Each wheel of our electric skateboard runs on its own stub, fixed for life in the end of an aluminium hanger. Datum: the hanger's end face.

The hanger has a hole of 8.0, 30 deep. Its outside there is 16.93, and on driven wheels a bearing of 17 bore must still slip over it after the stub is in.

Outward, the wheel's parts start 2.5 from the face: ring 1, bearing 7, spacer 10, bearing 7, ring 1, all of 8 bore, then an M8 locknut 9.2 high. The nut clamps the whole row. Worst load: 750 N across the stub at 20.5 from the face. Wet and salty. 16,000 a year.

At the face the stub bends with 750 × 20.5 = 15.4 Nm, which is about 300 MPa on an 8 mm section. I choose 42CrMo4, hardened, with a yield around three times that. At 16,000 a year it is headed to shape, its thread is rolled, and only the journal is ground. Bare, this steel would rust in salt, so the stub is zinc plated 0.005 thick and black passivated, and baked straight after plating, because hydrogen can crack hardened steel. The sizes here are over the zinc: the journal is ground to 7.97 and comes out at 7.98.

The root is 28 long, knurled, and 8.08 across for the 8.0 hole. More interference would hold harder but swell the hanger against its bearing. This much is estimated to swell it by 0.04 and leave a slip fit, which the first pressed hangers must confirm. The root's tip is tapered to lead it in.

A collar 13 across and 2.5 thick stops the root at the face and gives the first ring a steel seat. The journal is 7.98, so bearings slide on by hand. M8 thread covers the last 12, out to 39 from the face, 1.3 past the nut.

CAD program (CadQuery, mm):

```python
"""Axle."""

import cadquery as cq

HANGER_X = 114
AXLE_X, AXLE_D, AXLE_ROOT, COLLAR_D, COLLAR_T, AXLE_THREAD = 153, 8, 28, 13, 2.5, 12
JOURNAL_D, ROOT_D = 7.98, 8.08


def turned(*points):
    """A solid of revolution about z through the points (radius, z)."""
    return cq.Workplane("XZ").polyline(points).close().revolve(360, (0, 0), (0, 1))


def axle_profile(journal):
    """From the hanger's end face: knurled root, collar, journal for two 608 bearings, as far as the start of the thread."""
    tip, r = AXLE_X - HANGER_X, ROOT_D / 2
    return [
        (0, -AXLE_ROOT),
        (r - 0.5, -AXLE_ROOT),
        (r, 1.5 - AXLE_ROOT),
        (r, 0),
        (COLLAR_D / 2, 0),
        (COLLAR_D / 2, COLLAR_T),
        (journal / 2, COLLAR_T),
        (journal / 2, tip - AXLE_THREAD),
    ]


tip = AXLE_X - HANGER_X

result = turned(*axle_profile(JOURNAL_D), (AXLE_D / 2, tip - AXLE_THREAD), (AXLE_D / 2, tip), (0, tip))
```
